A ring-shaped lamp board, 76 mm inside and 96 mm outside, shines down into a clear disc round a robot's neck, and this part carries it at its height above the disc. With the disc's top face and the neck's axis as datum, the board's underside lies at 3 mm, its lamps hang below it on a 44 mm radius, a clear sleeve of 70 mm diameter stands in the middle, and a 7 mm cable hole opens in the disc at 44 mm radius. The part is in plain sight, carries only the board's few grams, and is needed 50 times a year.

Because it is seen through the dome and stands in the lamps' light, the seat is clear acrylic like its surroundings. The board's height equals a stock sheet, 3 mm, so a plain laser-cut ring does the job with no machining.

The bore is 70.4 mm, 0.2 mm a side over the sleeve, so the glued ring centres the sleeve when that is dropped in. The outside is 80 mm. That gives the board a ledge 2 mm wide all round, about 490 mm² for glue, which is ample for a few grams. Nothing on the flat ring centres the board, so it is set by eye to an even ledge. The seat ends 0.5 mm short of the cable hole and 4 mm inside the lamps' circle, so it covers neither.

The part in build123d (millimetres):

```python
"""Light seat."""

from build123d import *

SEAT_OD, SEAT_T = 80, 3
SLEEVE_D = 70
CUT = Mode.SUBTRACT
UP = (Align.CENTER, Align.CENTER, Align.MIN)


def rounds(d, z0, z1, at=((0, 0),), mode=Mode.ADD):
    """Upright bosses, or holes with mode=CUT."""
    with Locations(*[(x, y, z0) for x, y in at]):
        Cylinder(d / 2, z1 - z0, align=UP, mode=mode)


outside = SEAT_OD
inside = SLEEVE_D + 0.4
t = SEAT_T
holes = ()

with BuildPart() as p:
    rounds(outside, 0, t)
    for d, at in ([(inside, [(0, 0)])] if inside else []) + list(holes):
        rounds(d, 0, t, at, CUT)

result = p.part
```
